- Trips an inductive switch near each end of a gantry's travel, 160 a year.
- Datum: the switch's axis on the ground steel face where the target sits. That steel is 15.5 thick and may be tapped.
- The switch, 12 across, faces the steel from 8 away and slides past along it. It works reliably at up to 3 and must never touch.
- It must come on 18 before the gantry meets its rubber buffer, and stay on however far the buffer, 20 long, is squeezed.
- A guide block passes 9 below the axis; gear teeth pass 12 above it.
- Dust and some oil. No load beyond its own weight.

The switch senses iron best, so the target is mild steel, S235, sawn from 12 x 6 flat bar and blackened.

Thickness sets the gap: 8 - 6 = 2 mm, inside the switch's 3 with room for play. Length follows from the stop. The switch must stay on for 18 mm before the buffer and up to 20 mm into it, 38 in all, so I cut 40. The 12 mm width matches the switch's face and keeps 3 mm from the guide block and 6 from the teeth.

Raised screw heads would hit the switch. Two M4 countersunk screws, 24 apart, go into the steel behind. Their 9.2 mm countersinks let the 8.96 mm heads lie just below the surface, and leave 1.4 mm of metal at each side.

The part in FreeCAD (millimetres):

```python
"""Switch target."""

import FreeCAD as App
import Part
from FreeCAD import Vector

CLEAR = {4: 4.5, 5: 5.5, 6: 6.6, 8: 9, 10: 11, 12: 13.5}  # clearance holes
COUNTERSINK = 9.2
TARGET, TARGET_HOLES = (40, 12, 6), (-12, 12)  # long enough to keep an X switch on through the whole stroke of its buffer

length, width, height = TARGET
p = Part.makeBox(length, width, height, Vector(-length / 2, -width / 2, 0))

hole_radius, sink_radius = CLEAR[4] / 2, COUNTERSINK / 2
sink_depth = sink_radius - hole_radius  # 90 degree countersink
for x in TARGET_HOLES:
    p = p.cut(Part.makeCylinder(hole_radius, height, Vector(x, 0, 0)))
    p = p.cut(Part.makeCone(hole_radius, sink_radius, sink_depth, Vector(x, 0, height - sink_depth)))

result = p.removeSplitter()
Part.show(result)
```
